The fixed foot of a 10 kg welding robot; the turret turns on it. Sizes run from the turning axis and the floor, x forward.

- Floor: four M16 bolts on a 300 mm square, and four 8 mm dowel holes on a 248 mm square.
- Turret reducer: 140 mm pilot, 3 deep, seat at 145 high; nine M10 screws from below on a 106 circle.
- Cable tube from below: 40 mm diameter, its 63 mm flange against a face at 128 high, four M4 on a 53 circle.
- End stop: foot 80 (along x) × 88, centred at x = −158, underside at 135 high; four M10, 44 × 64 apart. It may be struck sideways with 36 kN.
- Connector plate at x = −205, centred 68 high: four M5, 166 × 92 apart; the parts behind it need a 150 × 84 opening.
- A 22 mm harness loops inside, 190 mm across, and is held there by a clip on one M6 screw; an M4 earth screw sits near it.
- Nameplate on one side: 74 × 58, four M3, 64 × 48 apart.
- Overturning moment up to 6.7 kN m, in a runaway.
- Reducer grease must drain sideways. It comes down a 7 mm hole in the reducer, 33 mm from the axis and 100° from x toward y; an 80 × 2 O-ring in the seat keeps it in.
- Indoors, dust and spatter; 800 a year.

The base has to be stiff, hollow and able to take a blow, and its weight loads no drive. Ductile iron, sand cast with one core, suits this at 800 a year.

A bell spreads the load from 110 mm radius under the reducer to 165 at the foot, with a wall of about 12 mm. The deck leaves 17 mm under the M10 heads. The foot is 18 thick, with four raised pads spot-faced to 20, so only small areas are milled on its upper side. Overturning to one side pulls 6.7 / (2 × 0.3) = 11 kN on each of two bolts; over a corner, one bolt may take 6.7 / 0.424 = 16 kN.

A box at the back carries the connector plate and opens into the bell, so the harness has one room. Its sides lean 1.5° for the pattern.

The stop's foot sits in a pocket 4 deep. The pocket's side, not the screws, takes the blow's shear: 36 kN / (60 × 4) = 150 MPa on average over its straight part. A 6 mm hole from the reducer's seat meets a plugged cross hole for the grease.

CAD program (CadQuery, mm):

```python
"""Base."""

import math
import cadquery as cq


def up(z, x=0, y=0):
    return cq.Plane((x, y, z), (1, 0, 0), (0, 0, 1))


def down(z, x=0, y=0):
    return cq.Plane((x, y, z), (1, 0, 0), (0, 0, -1))


def aft(x, y=0, z=0):
    return cq.Plane((x, y, z), (0, -1, 0), (-1, 0, 0))


def spoke(r, angle, at=(0, 0)):
    return at[0] + r * math.cos(math.radians(angle)), at[1] + r * math.sin(math.radians(angle))


def ring(r, count, start=0, at=(0, 0)):
    return [spoke(r, start + k * 360 / count, at) for k in range(count)]


def corners(w, h, at=(0, 0)):
    return [(at[0] + i * w / 2, at[1] + j * h / 2) for i, j in ((1, 1), (-1, 1), (-1, -1), (1, -1))]


METRIC = {
    3: dict(pitch=0.5, drill=2.5, clear=3.4, sink=6.5),
    4: dict(pitch=0.7, drill=3.3, clear=4.5, sink=8),
    5: dict(pitch=0.8, drill=4.2, clear=5.5, sink=10),
    6: dict(pitch=1, drill=5, clear=6.6, sink=11),
    10: dict(pitch=1.5, drill=8.5, clear=11, sink=18),
    16: dict(pitch=2, drill=14, clear=18, sink=26),
}
FLAT, MIDDLE = up(0), ((0, 0),)
DRAFT = 1.5
LEAD_IN = 0.5
GLAND_W = 2.7
GLAND_H = 1.55
FOOT = 360
FOOT_T = 18
PAD_T = 24
BOLT_SQUARE = 300
DOWEL_SQUARE = 248
SPOT_D, SPOT_Z = 37, 20  # the floor bolts' spot faces
BASE_H, BELL_R, NECK_R, DECK_Z, CARRIER_Z = 148, 165, 110, 128, 145
BOX_X, BOX_W, BOX_H, HATCH_W, HATCH_H, HATCH_Z = -205, 194, 137, 150, 84, 68
STOP_X = -158
STOP_L = 80
STOP_Z = 135
STOP_FOOT_W = 88
STOP_SUNK = 4
J1_HUB_RING, DRAIN_ANGLE, DRAIN_R, DRAIN_D, DRAIN_Z, DRAIN_DEPTH = 80, 100, 33, 6, 136, 81  # J1's old grease leaves under the reducer
J1_DRAIN = cq.Plane((*spoke(NECK_R + 0.5, DRAIN_ANGLE), DRAIN_Z), (0, 0, 1), (*spoke(1, DRAIN_ANGLE), 0))
PANEL_T = 4.76
TUBE_D = 40
TUBE_FLANGE = 63
LABEL_W, LABEL_H, LABEL_T = 74, 58, 0.91
HATCH = aft(BOX_X, 0, HATCH_Z)
LABEL = cq.Plane((-157, -BOX_W / 2 + 74 * math.tan(math.radians(DRAFT)), 74), (1, 0, 0), (0, *spoke(-1, -DRAFT)))
ROOF_Z = 119  # inside the box
CARRIER_D = 140
STANDOFF_H = 10
CLIP_T = 1
CLIP_REACH = 22


def rod(plane, d, start, end, at=MIDDLE):
    """Cylinders square to a plane, between two heights."""
    return cq.Workplane(plane).workplane(offset=start).pushPoints(at).circle(d / 2).extrude(end - start)


def turned(plane, profile, at=MIDDLE):
    """A profile of (radius, height), revolved about the plane's normal."""
    solid = cq.Workplane("XZ").polyline(profile).close().revolve(360, (0, 0, 0), (0, 1, 0)).val()
    places = [cq.Location(plane) * cq.Location(cq.Vector(u, v, 0)) for u, v in at]
    return cq.Workplane(obj=cq.Compound.makeCompound([solid.moved(place) for place in places]))


def outline(points):
    """A polygon; a third number rounds that corner."""
    flat = [p[:2] for p in points]
    s = cq.Sketch().polygon([*flat, flat[0]])
    for p in points:
        if len(p) > 2:
            s = s.vertices(cq.selectors.NearestToPointSelector((p[0], p[1], 0))).fillet(p[2]).reset()
    return s


def seat(plane, d, depth):
    """A bored seat with its lead-in."""
    return turned(plane, [(0, -depth), (d / 2, -depth), (d / 2, -LEAD_IN), (d / 2 + LEAD_IN, 0), (0, 0)])


def tapped(plane, at, m, length, grip):
    """Blind tapped holes for bolts of this length, through this grip."""
    pitch, r = METRIC[m]["pitch"], METRIC[m]["drill"] / 2
    tap = length - grip + 2 * pitch
    drill = tap + 2 * pitch
    tip = drill + r * math.tan(math.radians(20))
    return turned(plane, [(0, -tip), (r, -drill), (r, -tap), (m / 2, -tap), (m / 2, 0), (0, 0)], at)


def base_skin():
    bell = (
        cq.Workplane("XZ")
        .moveTo(BELL_R, FOOT_T - 1)
        .spline([(150, 27), (127, 56), (NECK_R + 1, 112)], tangents=[(-1, 0.3), (-0.028, 1)], includeCurrent=True)
        .lineTo(NECK_R, BASE_H)
        .lineTo(0, BASE_H)
        .lineTo(0, 0)
        .lineTo(BELL_R, 0)
        .close()
        .revolve(360, (0, 0, 0), (0, 1, 0))
        .faces(">Z")
        .edges()
        .fillet(6)
    )
    top = BOX_W / 2 - BOX_H * math.tan(math.radians(DRAFT))
    box = (
        cq.Workplane("YZ", origin=(BOX_X, 0, 0))
        .polyline([(-BOX_W / 2, 0), (BOX_W / 2, 0), (top, BOX_H), (-top, BOX_H)])
        .close()
        .extrude(-BOX_X)
        .edges("|X and >Z")
        .fillet(20)
    )
    # the cast fillet where the box grows from the bell
    skin = (
        bell.union(box)
        .edges(cq.selectors.BoxSelector((-180, -120, -5), (-20, 120, 145), boundingbox=True))
        .fillet(4)
    )

    foot = (
        cq.Workplane("XY")
        .placeSketch(cq.Sketch().rect(FOOT, FOOT).vertices().fillet(34).reset())
        .extrude(FOOT_T, taper=DRAFT)
    )
    waist = cq.Workplane(obj=cq.Solid.makeCone(
        513, 513 + FOOT_T * math.tan(math.radians(DRAFT)), FOOT_T, cq.Vector(FOOT / 2 + 500, 0, 0)))
    for k in range(4):
        foot = foot.cut(waist.rotate((0, 0, 0), (0, 0, 1), 90 * k))
    skin = skin.union(foot)

    pad = (
        cq.Workplane("XY")
        .placeSketch(outline([(178, 178, 32), (122, 178, 6), (112, 112, 12), (178, 122, 6)]))
        .extrude(PAD_T, taper=DRAFT)
        .faces(">Z")
        .edges()
        .fillet(2)
    )
    for k in range(4):
        skin = skin.union(pad.rotate((0, 0, 0), (0, 0, 1), 90 * k))

    stop = (
        cq.Workplane("XY")
        .placeSketch(cq.Sketch().rect(STOP_L + 8, STOP_FOOT_W + 24).vertices().fillet(12).reset())
        .extrude(STOP_Z + STOP_SUNK - BOX_H + 1, taper=DRAFT)
        .translate((STOP_X, 0, BOX_H - 1))
    )
    return skin.union(stop)


def base_room():
    bell = (
        cq.Workplane("XZ")
        .placeSketch(outline([(0, -4), (138, -4), (137, 22, 10), (115, 54, 60), (101, 96, 80), (98, DECK_Z - 2, 10), (0, DECK_Z - 2)]))
        .revolve(360, (0, 0, 0), (0, 1, 0))
    )
    box = (
        cq.Workplane("YZ", origin=(BOX_X + 16, 0, ROOF_Z - 54))
        .rect(BOX_W - 26, 108)
        .extrude(-BOX_X - 16)
        .edges("|X")
        .fillet(14)
        .faces("<X")
        .edges()
        .fillet(5)
    )
    hatch = (
        cq.Workplane(HATCH)
        .workplane(offset=-20)
        .rect(HATCH_W, HATCH_H)
        .extrude(24)
        .edges("|X")
        .fillet(8)
    )
    return bell.union(box).union(hatch)


stop_foot = cq.Workplane(up(STOP_Z, STOP_X)).rect(STOP_L, STOP_FOOT_W).extrude(STOP_SUNK).edges("|Z").fillet(10)
groove_r = J1_HUB_RING / 2 + 1
face_groove = (
    cq.Workplane(up(CARRIER_Z - GLAND_H))
    .circle(groove_r + GLAND_W / 2)
    .circle(groove_r - GLAND_W / 2)
    .extrude(2 * GLAND_H)
)
carrier_bolts = ring(53, 9)
carrier_grip = CARRIER_Z - DECK_Z
floor_bolts = corners(BOLT_SQUARE, BOLT_SQUARE)

result = (
    base_skin()
    .cut(base_room())
    .cut(seat(up(BASE_H), CARRIER_D, BASE_H - CARRIER_Z))
    .cut(face_groove)
    # M10 x 1, for a grease plug
    .cut(rod(J1_DRAIN, 10, -11, 0))
    .cut(rod(J1_DRAIN, 9, -DRAIN_DEPTH, 0))
    .cut(rod(FLAT, DRAIN_D, DRAIN_Z, CARRIER_Z, [spoke(DRAIN_R, DRAIN_ANGLE)]))
    .cut(stop_foot)
    .cut(rod(FLAT, TUBE_FLANGE + 3, DECK_Z - 4, DECK_Z))
    .cut(seat(down(DECK_Z), TUBE_D, 20))
    # Clearance holes through the grip, and counterbores above it
    .cut(rod(down(CARRIER_Z), METRIC[10]["clear"], 0, carrier_grip, carrier_bolts))
    .cut(rod(down(CARRIER_Z), METRIC[10]["sink"], carrier_grip, carrier_grip + 4, carrier_bolts))
    .cut(rod(FLAT, METRIC[16]["clear"], 0, PAD_T, floor_bolts))
    .cut(rod(FLAT, SPOT_D, SPOT_Z, PAD_T, floor_bolts))
    .cut(rod(FLAT, 8, 0, PAD_T, corners(DOWEL_SQUARE, DOWEL_SQUARE)))
    # tube, panel, label and earth bolts
    .cut(tapped(down(DECK_Z), ring(26.5, 4, 45), 4, 10, 4))
    .cut(tapped(HATCH, corners(166, 92), 5, 12, PANEL_T))
    .cut(tapped(LABEL, corners(LABEL_W - 10, LABEL_H - 10), 3, 5, LABEL_T))
    .cut(tapped(down(ROOF_Z), [(-108, 48)], 4, 8, 1.2))
    # harness clip bolt: keeps J1's twist off the connector
    .cut(tapped(down(ROOF_Z, -118, CLIP_REACH), MIDDLE, 6, 20, STANDOFF_H + 2 * CLIP_T))
    # J1's stop bolts, tapped through
    .cut(rod(up(STOP_Z, STOP_X), 10, -22, 0, corners(44, 64)))
)
```
